- The piece joins a robot's tilting wrist to its exchangeable gripper, and must put each gripper back in the same place.
- Datum: the common centreline of wrist and gripper.
- Wrist side: a block face 54 x 60 mm, which takes four M6 screws on a 36 mm square and two 6 mm dowels, 20 mm either side of centre.
- Gripper side: a flat adapter, 110 mm square, with clearance holes for M8 on a 90 mm square and holes for the same two dowels. It needs a flat seat.
- The gripper's cable must be held at one edge, clear of both faces.
- Load: 30 kg, centred 169 mm ahead of the wrist's face, so 50 N m. The wrist swings 90 degrees.
- Two a year.

Both neighbours bolt to the same plate from opposite sides, so the screws to the wrist must vanish below the gripper's seat. A 12 mm plate of 6061 allows that. Counterbores 6.5 mm deep sink the 6 mm M6 heads and leave 5.5 mm of metal under them.

The plate is 120 mm square. The four M8 threads on the 90 mm square go right through, with 15 mm from their centres to the edges. Two 6 mm holes pass the dowels from the wrist into the gripper's adapter, so one pair of pins lines up all three pieces.

At the wrist, 50 N m pulls on the upper M6 screws with about 0.5 kN each. An M6 thread, 16 mm deep, in the middle of one edge takes the cable's clamp.

Milling suits two pieces a year, and the holes that matter come from one side. It is black anodised.

The part in OpenSCAD (millimetres):

```openscad
// Tool plate.

$fn = 96;

PLATE = 12;
PITCH = 1;         // M6
CLEAR = 6.6;       // M6
SINK = [11, 6.5];  // M6 head: diameter, depth
EDGE_THREAD = 16;
TOOL_SIDE = 120;
CORNER = 8;
DOWEL = 6;
TOOL_THREADS = [for (u = [-45, 45], v = [-45, 45]) [u, v]];
TOOL_ON_BLOCK = [for (u = [-18, 18], v = [-18, 18]) [u, v]];
TOOL_DOWELS = [[-20, 0], [20, 0]];
eps = 0.01;

function drilled_depth(thread) = thread + 3 * PITCH;

// What a blind tapped hole takes away, from z = 0 down.
module tapped_hole(d, thread) {
    translate([0, 0, -thread])
        cylinder(d = d, h = thread + eps);
    translate([0, 0, -drilled_depth(thread)])
        cylinder(d = d - PITCH, h = drilled_depth(thread));
}

module through_hole(d) {
    translate([0, 0, -eps])
        cylinder(d = d, h = PLATE + 2 * eps);
}

module counterbore_hole() {
    through_hole(CLEAR);
    translate([0, 0, PLATE - SINK[1]])
        cylinder(d = SINK[0], h = SINK[1] + eps);
}

difference() {
    linear_extrude(PLATE)
        offset(r = CORNER)
            square(TOOL_SIDE - 2 * CORNER, center = true);

    for (p = TOOL_ON_BLOCK)
        translate(p) counterbore_hole();

    for (p = TOOL_THREADS)
        translate(p) through_hole(8);  // M8

    translate([-TOOL_SIDE / 2, 0, PLATE / 2])
        rotate([0, -90, 0])
            tapped_hole(6, EDGE_THREAD);

    for (p = TOOL_DOWELS)
        translate(p) through_hole(DOWEL);
}
```
